The rear wheels of a cleaning robot hang on a welded rocker that tilts 2° each way about a lengthwise pin; this part, one of a pair, holds a pin bush and ties the two wheel mounts together. Measured from the pin's axis, the mounts' inner faces lie 129 mm to each side, the mounts are 110 mm high and centred 18.5 mm below, and the chassis floor lies 84 mm below; measured along the pin from the rocker's middle, the 80 mm gearmotors reach 40 mm, the mounts end at 58 mm and a fixed bulkhead stands at 59.5 mm. The bush is 14 mm outside and 6 mm long, with a 1 mm flange toward the bulkhead, the pair carries 840 N that enters at wheels 189.5 mm to each side, the floor is wet, and 200 are needed a year.

This is a beam with a bearing in it, so a flat plate does the job. I laser cut it from 6 mm S235, which welds to the mounts and matches the bush's length. It is 258 mm long, to fill the space between the mounts, and 90 mm high, centred on them, which gives a long weld at each end.

Each plate takes half the load, so one wheel puts 210 N on it: 210 × 0.1895 = 40 N·m at the pin. Through the bush hole that is only about 6 N/mm², so stiffness and weld length matter more than strength.

The hole sits 26.5 mm below the top edge, which leaves 19.5 mm of steel above it. With the outer face at 58 mm, the bush's flange runs 0.5 mm from the bulkhead, and the motors have 12 mm of room inside. Welding pulls the plates about, so the laser cuts both holes to 12 mm only, and they are bored and reamed to the drawn 14 mm (H7) in line afterwards. S235 rusts on a wet floor, so the rocker is then painted, with the two holes masked.

The part in FreeCAD (millimetres):

```python
"""Rocker web. The origin lies on the pin's axis, with x across the robot, y up and z along the pin toward the bulkhead; z = 0 is the inner face, 52 mm from the rocker's middle."""

import FreeCAD as App
import Part
from FreeCAD import Vector

WHEEL_R = 101.5
TUB_Y = 135
PIVOT_Z = 120
ROCKER_WEB_H = 90
ROCKER_T = 6
PIVOT_BUSH = (14, 20, 1)

AXLE_Z = WHEEL_R
width = 2 * (TUB_Y - ROCKER_T)
bottom = AXLE_Z - ROCKER_WEB_H / 2
top = AXLE_Z + ROCKER_WEB_H / 2

plate = Part.makeBox(width, top - bottom, ROCKER_T, Vector(-width / 2, bottom - PIVOT_Z, 0))
hole = Part.makeCylinder(PIVOT_BUSH[0] / 2, ROCKER_T + 2, Vector(0, 0, -1))

result = plate.cut(hole)
Part.show(result)
```
